This shell is the head of a talking robot. Sizes count from the neck's axis and the face's middle height. A bowed window, 75 × 53.5 mm, has its foremost point 41 mm ahead; the frame behind it ends 35 mm ahead. Next come a 69.2 × 50 mm display, 2.9 mm to the robot's left, with a 9.5 mm wide flex whose fold stands out 1.8 mm at its left edge, and its board, ending 30.2 mm ahead; their clamp has 2.2 mm screws 20 mm to each side and 29 mm up. From below enter a 30 × 28 mm collar, up to −32.5, and an 18 × 25 mm stem, up to −19, with two 2.9 mm screws from behind at −22.5, 12 mm apart. A 14 mm microphone listens downward, 26 mm right and 14 mm ahead. The back must open for assembly. The body's top lies at −40. People lift the 1.1 kg robot by this part. Twenty a year.

A rounded head with seats for a window, display, microphone and neck would need a costly mould, and twenty a year don't repay one. I print it in PA12 powder with a 1.8 mm wall, open back down, then sand and paint it.

The front has a rebate with 0.3 mm of play round the window and frame. Behind it, a pocket locates the display, with extra room on one side for the fold of its flex. Two bosses above take the clamp.

The neck's socket is in two steps. The lower one fits the collar, and a sleeve round the stem, 2.4 to 3 mm thick, takes the bending when somebody lifts the robot. The stem's seat has no play at the back, where the screws draw it tight.

A 6 mm port under the microphone opens through the chin. The shell ends 37 mm behind the axis, with four screw bosses for a cover. Two round ears, 41 mm across, stand out at the sides.

The part in build123d (millimetres):

```python
"""Head shell."""

import math
from bisect import bisect
from functools import cache
from itertools import accumulate
from build123d import *

UP = (Align.CENTER, Align.CENTER, Align.MIN)
DOWN = (Align.CENTER, Align.CENTER, Align.MAX)
SIDES = (1, -1)  # left, right
M3_CLEAR = 3.4
SMALL_PILOT = 1.7
LARGE_BOSS = 6
PLAY = 0.3  # a side, round printed and laser-cut seats
PCB_T = 1.6
WALL = 1.8
SPIGOT_D = 25
COLLAR_W, COLLAR_L, COLLAR_TOP, COLLAR_R = 30, 28, 150.5, 1.5
STEM_W, STEM_TOP, STEM_SCREW_X, STEM_SCREW_Z = 18, 164, 6, 160.5
FACE_Z = 183
HEAD_X, HEAD_MID_Y, HEAD_Y, HEAD_MID_Z, HEAD_H = 45, 5, 49, 6, 42
HEAD_ROWS = [  # they steer the skin: y, half width, bottom, top, fullness
    (-44.5, 8, -24, 24, 4),
    (-42.5, 26, -30, 28, 4.6),
    (-39, 46, -35, 33, 4.3),
    (-22, 46.5, -37, 46, 3.4),
    (5, 45, -35, 50, 3.2),
    (32, 43.5, -30, 47, 3.6),
    (47, 35, -27, 43, 3.4),
    (54, 26, -20, 30, 2.9),
    (55, 10, -5, 15, 2.4),
]
WINDOW_W, WINDOW_H, WINDOW_EDGE_R, WINDOW_CORNER_R = 75, 53.5, 260, 10
REBATE_R = 0.6
EAR_Y, EAR_Z, EAR_X, EAR_D, EAR_FOOT_D, EAR_FOOT_X, EAR_EDGE_R, EAR_BLEND = 11.5, 7.5, 49.5, 41, 48, 36, 1, 3
SEAM_Y = 37
LIP_L = 2.5
COVER_SCREWS = [(side * x, z) for x, z in ((18, -20.5), (14, 37)) for side in SIDES]
COVER_BOSS_L = 10
COVER_TUBE_D = 7.5
MASK_Y = -35
CUSHION_GAP = 0.7
PANEL_W, PANEL_H, PANEL_T, PANEL_Y = 69.2, 50, 2.5, MASK_Y + CUSHION_GAP  # bare 2.8 inch panel
PANEL_X = 2.9  # its driver's ledge lies on the left, so the glass is shifted to bring the lit area into the middle
FLEX_W = 9.5
FLEX_LOOP = 1.8
CLAMP_Y = PANEL_Y + PANEL_T + PCB_T
CLAMP_SCREW = (20, 29)
SLEEVE_T = 3  # round the neck piece's stem
MIC_AT = (-26, -14)
MIC_D = 14
MIC_SEAT_Z = -29
MIC_PORT = 6


def at(origin, z_dir=(0, 0, 1), x_dir=None):
    """A place whose z axis points along z_dir."""
    return Plane(origin, x_dir=x_dir or ((0, 1, 0) if z_dir[0] else (1, 0, 0)), z_dir=z_dir).location


def steered(rows, count):
    """So many rows along the smooth curve (a cubic B-spline) that the given rows steer."""
    spans = len(rows) - 3
    knots = [0, 0, 0, *range(spans + 1), spans, spans, spans]
    out = []
    for i in range(count):
        t = i * spans / (count - 1)
        k = min(int(t), spans - 1)
        near = list(rows[k:k + 4])
        for level in (1, 2, 3):
            for j in range(3, level - 1, -1):
                f = (t - knots[k + j]) / (knots[k + j + 4 - level] - knots[k + j])
                near[j] = [a + f * (b - a) for a, b in zip(near[j - 1], near[j])]
        out.append(near[3])
    return out


def evenly(rows, count):
    """The same at even steps, so that a loft through them doesn't bulge."""
    fine = steered(rows, 600)
    run = [0, *accumulate(math.dist(a[:4], b[:4]) for a, b in zip(fine, fine[1:]))]
    out = []
    for s in (run[-1] * i / (count - 1) for i in range(count - 1)):
        k = bisect(run, s) - 1
        out.append([a + (s - run[k]) / (run[k + 1] - run[k]) * (b - a) for a, b in zip(fine[k], fine[k + 1])])
    return [*out, fine[-1]]


def loop(points, rounds=0):
    """A closed spline through the points, after their corners have been cut so many times."""
    for _ in range(rounds):
        points = [tuple(p + f * (q - p) for p, q in zip(a, b)) for a, b in zip(points, points[1:] + points[:1]) for f in (0.25, 0.75)]
    return Wire([Edge.make_spline(points, periodic=True, parameters=list(range(len(points) + 1)))])


def new_edges_on(builder, face_count=1):
    """The edges that the last feature left on the builder's largest curved faces."""
    skin = builder.faces().filter_by(GeomType.BSPLINE).sort_by(SortBy.AREA)[-face_count:].edges()
    return [edge for edge in builder.edges(Select.NEW) if edge in skin]


def head_outline(row, wall=0):
    y, half, low, high, n = row
    points = []
    for angle in range(-90, 270, 9):
        c, s = math.cos(math.radians(angle)), math.sin(math.radians(angle))
        r = (abs(c) ** n + abs(s) ** n) ** (-1 / n)
        x, z = half * r * c, (low + high) / 2 + (high - low) / 2 * r * s
        points.append((x * (1 - wall / HEAD_X), y - (y - HEAD_MID_Y) * wall / HEAD_Y, z - (z - HEAD_MID_Z) * wall / HEAD_H))
    return loop(points)


@cache
def head_skin(wall=0):
    """The head as one loft; with a wall, the room inside it."""
    return Solid.make_loft([head_outline(row, wall) for row in evenly(HEAD_ROWS, 30)])


def across_head(y):
    """A sketch plane square to the line of sight, whose normal points forward."""
    return Plane.XZ.offset(-y)


def window_outline(grow=0, width=WINDOW_W):
    """The face: four shallow arcs with round corners."""
    r = WINDOW_EDGE_R
    with BuildSketch(mode=Mode.PRIVATE) as outline:
        Rectangle(2 * width, 2 * WINDOW_H)
        for centre in [*[(side * (r - width / 2), 0) for side in SIDES], *[(0, side * (r - WINDOW_H / 2)) for side in SIDES]]:
            with Locations(centre):
                Circle(r + grow, mode=Mode.INTERSECT)
        corners = [v for v in outline.vertices() if min(abs(v.X), abs(v.Y)) > WINDOW_CORNER_R]
        fillet(corners, WINDOW_CORNER_R + grow)
    return outline.sketch


@cache
def head_outside():
    with BuildPart(mode=Mode.PRIVATE) as head:
        add(head_skin())
        for side in SIDES:
            with BuildPart() as ear:
                with Locations(at((side * EAR_FOOT_X, EAR_Y, EAR_Z), (side, 0, 0), (0, 0, -1))):
                    Cone(EAR_FOOT_D / 2, EAR_D / 2, EAR_X - EAR_FOOT_X, align=UP)
                fillet(ear.edges().filter_by(GeomType.CIRCLE).sort_by(SortBy.RADIUS)[0], EAR_EDGE_R)
            fillet(new_edges_on(head), EAR_BLEND)
    return head.part


@cache
def head_hollow():
    """The whole head with its wall, before it is parted."""
    with BuildPart(mode=Mode.PRIVATE) as room:
        add(head_skin(WALL))
        with Locations(at((0, EAR_Y, EAR_Z), (1, 0, 0))):
            Cylinder(EAR_D / 2 - WALL, 2 * (EAR_X - WALL))
        split(bisect_by=across_head(PANEL_Y + PANEL_T), keep=Keep.BOTTOM)
        # bosses for the display's clamp and for the cover
        with Locations(*[at((side * CLAMP_SCREW[0], CLAMP_Y, CLAMP_SCREW[1]), (0, -1, 0)) for side in SIDES]):
            Cylinder(LARGE_BOSS / 2, PANEL_T, align=UP, mode=Mode.SUBTRACT)
        with BuildSketch(across_head(SEAM_Y - LIP_L - PLAY)):
            for x, z in COVER_SCREWS:
                with Locations((x, z + math.copysign(LARGE_BOSS, z))):
                    SlotCenterToCenter(2 * LARGE_BOSS, LARGE_BOSS, rotation=90)
        extrude(amount=COVER_BOSS_L, mode=Mode.SUBTRACT)
        with Locations(*[at((x, SEAM_Y + PLAY, z), (0, 1, 0)) for x, z in COVER_SCREWS]):
            Cylinder(COVER_TUBE_D / 2, HEAD_Y, align=UP, mode=Mode.SUBTRACT)
        # floor over the neck piece, sleeve round its stem and the microphone's seat
        with Locations((0, 0, COLLAR_TOP - FACE_Z + WALL + PLAY)):
            Box(COLLAR_W + 2 * SLEEVE_T, COLLAR_L + 2 * SLEEVE_T, HEAD_H, align=DOWN, mode=Mode.SUBTRACT)
        with BuildSketch(Plane.XY.offset(STEM_TOP - FACE_Z)):
            RectangleRounded(STEM_W + 2 * SLEEVE_T, SPIGOT_D + 2 * SLEEVE_T, SLEEVE_T)
        extrude(amount=-HEAD_H, mode=Mode.SUBTRACT)
        with Locations((*MIC_AT, MIC_SEAT_Z)):
            Cylinder(MIC_D / 2 + 0.5, HEAD_H, align=DOWN, mode=Mode.SUBTRACT)
    with BuildPart(mode=Mode.PRIVATE) as head:
        add(head_outside())
        add(room.part, mode=Mode.SUBTRACT)
    return head.part


whole = head_hollow()
with BuildPart() as shell:
    add(whole)
    split(bisect_by=across_head(SEAM_Y))
    # the face's rebate, and the display's pocket behind it
    with BuildSketch(across_head(MASK_Y)):
        add(window_outline(PLAY))
    extrude(amount=HEAD_Y, mode=Mode.SUBTRACT)
    fillet(new_edges_on(shell, 2), REBATE_R)
    with BuildSketch(across_head(MASK_Y)):
        with Locations((PANEL_X, 0)):
            RectangleRounded(PANEL_W + 2 * PLAY, PANEL_H + 2 * PLAY, 2 * PLAY)
            Rectangle(PANEL_W / 2 + FLEX_LOOP + PLAY, 2 * FLEX_W, align=(Align.MIN, Align.CENTER))  # room for the flex's fold
    extrude(amount=MASK_Y - CLAMP_Y, mode=Mode.SUBTRACT)
    # socket for the neck piece
    with BuildSketch(Plane.XY.offset(COLLAR_TOP - FACE_Z)):
        RectangleRounded(COLLAR_W + 2 * PLAY, COLLAR_L + 2 * PLAY, COLLAR_R)
    extrude(amount=-HEAD_H, mode=Mode.SUBTRACT)
    with BuildSketch(Plane.XY.offset(STEM_TOP - FACE_Z)):
        with Locations((0, -PLAY)):
            RectangleRounded(STEM_W + 2 * PLAY, SPIGOT_D + 2 * PLAY, COLLAR_R / 2)
    extrude(amount=COLLAR_TOP - STEM_TOP, mode=Mode.SUBTRACT)
    # screw holes and the microphone's port
    with Locations(*[at((side * STEM_SCREW_X, SPIGOT_D / 2, STEM_SCREW_Z - FACE_Z), (0, 1, 0)) for side in SIDES]):
        Cylinder(M3_CLEAR / 2, SLEEVE_T, align=UP, mode=Mode.SUBTRACT)
    with Locations(*[at((side * CLAMP_SCREW[0], CLAMP_Y, CLAMP_SCREW[1]), (0, -1, 0)) for side in SIDES]):
        Cylinder(SMALL_PILOT / 2, 5.2, align=UP, mode=Mode.SUBTRACT)
    with Locations(*[at((x, SEAM_Y - LIP_L - PLAY, z), (0, -1, 0)) for x, z in COVER_SCREWS]):
        Cylinder(SMALL_PILOT / 2, COVER_BOSS_L - 2, align=UP, mode=Mode.SUBTRACT)
    with Locations((*MIC_AT, MIC_SEAT_Z)):
        Cylinder(MIC_PORT / 2, HEAD_H, align=DOWN, mode=Mode.SUBTRACT)

result = shell.part
```
